Needed: 400 screws a year for a vehicle's lift, each pulling a bronze Tr20×4 nut toward its bearing block with up to 13.5 kN, at no more than 200 rpm, greased and indoors. Measured from the block's front face, positive to the rear, two angular contact bearings of 17 × 40 × 12 mm sit at 0 to 12 and 32 to 44, a loose sleeve follows up to 65, and a toothed pulley with a 17 mm bore and a slot for a 5 mm key fills 65 to 103; its belt pulls sideways with up to 1.3 kN. The nut is 56 mm long and travels between −329 and −243.

In use the load always pulls, so the screw cannot buckle and may be slender. I take tempered 42CrMo4 bright bar of 20 mm and turn only its two ends. The middle stays as delivered.

Tr20×4 covers 115 mm, from −333 to −218, which is the nut's whole path with some 25 mm to spare at the rear. A 15 mm relief ends the thread.

Bearings, sleeve and pulley share one plain 17 mm journal behind a shoulder. An M17×1 thread for a lock nut lies beyond the pulley, where the belt no longer bends the shaft, so no thread root sits in the bent part. At the rear bearing the belt gives 1.3 kN × 46 mm / 482 mm³ = 124 MPa, and the pull adds 13.5 kN / 227 mm² = 59 MPa. The keyway is 28 mm long and 3 mm deep, centred under the pulley.

The part in CadQuery (millimetres):

```python
"""Lift screw. z = 0 at the shoulder: Tr20x4 at the far end. Bearings and pulley sit on one plain journal; the M17x1 thread lies beyond them, where the belt bends nothing."""

import cadquery as cq

FIXED_Y = 155
BAR_W = 44
SCREW_D = 20
SCREW_REACH = 333
SCREW_THREAD = 115
JOURNAL_D = 17
KEY_W, KEY_L, KEY_DEPTH = 5, 28, 3  # DIN 6885
BELT_Y = 217
PULLEY_W = 38


def turned(*outline):
    """A body of revolution about z, from its outline as (diameter, z)."""
    return (
        cq.Workplane("XZ")
        .polyline([(d / 2, z) for d, z in outline])
        .close()
        .revolve(360, (0, 0, 0), (0, 1, 0))
    )


PULLEY_AT = BELT_Y - FIXED_Y + BAR_W / 2  # the pulley's middle, from the screw's shoulder
SCREW_RELIEF_D, SCREW_RELIEF_W, LOCK_RELIEF_D, LOCK_RELIEF_W = 15, 6, 15.4, 2
LOCK_NUT_AT = PULLEY_AT + PULLEY_W / 2
JOURNAL_L, SCREW_END = LOCK_NUT_AT - LOCK_RELIEF_W, LOCK_NUT_AT + 10
SCREW_RUNOUT = SCREW_THREAD - SCREW_REACH

screw = turned(
    (0, -SCREW_REACH), (SCREW_D - 5, -SCREW_REACH), (SCREW_D, 2.5 - SCREW_REACH), (SCREW_D, SCREW_RUNOUT), (SCREW_RELIEF_D, SCREW_RUNOUT),
    (SCREW_RELIEF_D, SCREW_RUNOUT + SCREW_RELIEF_W), (SCREW_D, SCREW_RUNOUT + SCREW_RELIEF_W), (SCREW_D, 0), (JOURNAL_D, 0), (JOURNAL_D, JOURNAL_L),
    (LOCK_RELIEF_D, JOURNAL_L), (LOCK_RELIEF_D, JOURNAL_L + LOCK_RELIEF_W), (JOURNAL_D, JOURNAL_L + LOCK_RELIEF_W), (JOURNAL_D, SCREW_END - 1),
    (JOURNAL_D - 2, SCREW_END), (0, SCREW_END),
)
keyway = (
    cq.Workplane("YZ", origin=(JOURNAL_D / 2 - KEY_DEPTH, 0, PULLEY_AT))
    .slot2D(KEY_L, KEY_W, 90)
    .extrude(2 * KEY_DEPTH)
)

result = screw.cut(keyway)
```
